Between a robot's nose and its bumper we need a short strut, two for each bumper, 800 a year in all. Datum: the flat face of the nose, x pointing out of it.

The bumper is a steel tube 25 mm across, lying crosswise with its axis at x = 61.5, and will be welded on. Into the strut's foot a threaded steel plug will be welded, 21.8 mm across and 14 mm long, starting 3.2 mm in from the nose to leave room for a seal. An M8 bolt from inside the body pulls it tight.

In a collision the strut must outlast the beam behind the nose, which gives way at about 9 kN on one strut. It lives outdoors, among mud and stones.

The strut is mostly pushed endwise, and a tube does that with little weight. I saw it from 25 x 1.5 mm S235 tube. It welds to the bumper, and its 22 mm bore takes the plug with 0.1 mm all round. At 9 kN its 111 mm² see 81 MPa, about a third of yield.

The foot is cut square, so the ring bears on the nose directly and the push bypasses plug and seal.

At the other end a saddle of 12.5 mm radius is milled to fit the bumper. The tube is 54.5 mm long, 7 mm short of the bumper's axis. Run on to the axis, the saddle's sides would thin to feather edges that burn away in welding. Cut short, they end in small flats with a groove beside them for the weld. At the bottom of the saddle 49 mm of length remain.

Powder coating follows after welding.

The model, in CadQuery:

```python
"""Stand-off."""

import cadquery as cq

NOSE_X = 382
FOAM_GAP = 3.5
COVER_T = 2
SKIN = FOAM_GAP + COVER_T  # foam and cover: the nose's flat face lies this far out from NOSE_X
TUBE_D, TUBE_WALL = 25, 1.5
BUMPER_X = 449
COVER_X = NOSE_X + SKIN
STANDOFF_REACH = BUMPER_X - COVER_X
STANDOFF_L = STANDOFF_REACH - 7

# saddle for the bumper
saddle = (
    cq.Workplane("XY", origin=(STANDOFF_REACH, 0, 0))
    .circle(TUBE_D / 2)
    .extrude(TUBE_D, both=True)
)

tube = (
    cq.Workplane("YZ")
    .circle(TUBE_D / 2)
    .circle(TUBE_D / 2 - TUBE_WALL)
    .extrude(STANDOFF_L)
    .cut(saddle)
)

result = tube
```
